We need an insulating filler for a 90 degree busway elbow, two per elbow, 4,000 a year. It keeps the edges of four live bars off a steel cover and helps to seal the seam there.

The bars' wrapped edges lie 6 mm from the cover's inner face. On either side stands a steel wall; the two are 20 mm apart, centred on the legs' middle line. At the corner both walls are curved about one centre, with faces at 9.5 and 29.5 mm radius. Along the legs the walls' edges are folded outward against the cover; round the corner they stop 3 mm short of it and leave a slit, which the strip must close. Measured from the crossing of the middle lines, the cover ends at 200 mm on each leg, and the walls start to spread apart at 203 mm.

The strip is laid in a bead of sealant before the cover goes on. The bars reach 95 °C. The material must not feed a fire.

The shape follows the slot: an L, 19.8 mm wide for 0.1 mm of play on each side, curved at 19.5 mm on its middle line to stay between both walls. It ends at 202 mm, past the cover's edge but short of the point where the walls spread.

Flame-retardant PBT with 30% glass stands 95 °C and can be injection moulded, which suits 4,000 a year of one shape. A solid strip 6 mm thick would sink and warp as it cools. I core it from the cover's side and leave 2.5 mm of wall all round and a closed 2.5 mm face toward the bars. The sides have 1.5 degrees of draft, and the roots of the cavity are rounded at 1.5 mm.

CAD program (CadQuery, mm):

```python
"""Edge strip. Keeps the edges of the bars off a cover, and closes the slit at the corner."""

import cadquery as cq

SHEET = 1.5
CORNER_R = 8  # inside the inner web; wraps, bars and outer web are concentric with it
STRIP_END, STRIP_W, STRIP_H = 202, 19.8, 6
STRIP_WALL, STRIP_R = 2.5, 1.5  # cored out under the cover
POLES = ["L3", "L2", "L1", "N"]  # from the inside of the bend
BAR_T = 4
FILM = 0.5
DRAFT = 1.5
LAYER = BAR_T + 2 * FILM
STACK = len(POLES) * LAYER
CORNER = STACK / 2 + SHEET + CORNER_R  # station of the corner's centre


def bent_strip(wall):
    """Drafted L-shaped strip, inset by wall at its sides, ends and top."""
    half = STRIP_W / 2 - wall
    end = wall - STRIP_END
    r = 2 * STRIP_R
    return (
        cq.Workplane("XY")
        .moveTo(end + r, -half)
        .lineTo(-CORNER, -half)
        .tangentArcPoint((-half, -CORNER), relative=False)
        .lineTo(-half, end + r)
        .tangentArcPoint((r, -r))
        .lineTo(half - r, end)
        .tangentArcPoint((r, r))
        .lineTo(half, -CORNER)
        .tangentArcPoint((-CORNER, half), relative=False)
        .lineTo(end + r, half)
        .tangentArcPoint((-r, -r))
        .lineTo(end, r - half)
        .tangentArcPoint((r, -r))
        .close()
        .extrude(STRIP_H - wall, taper=DRAFT)
    )


core = bent_strip(STRIP_WALL).faces(">Z").edges().fillet(STRIP_R)
edge_strip = bent_strip(0).cut(core)

result = edge_strip
```
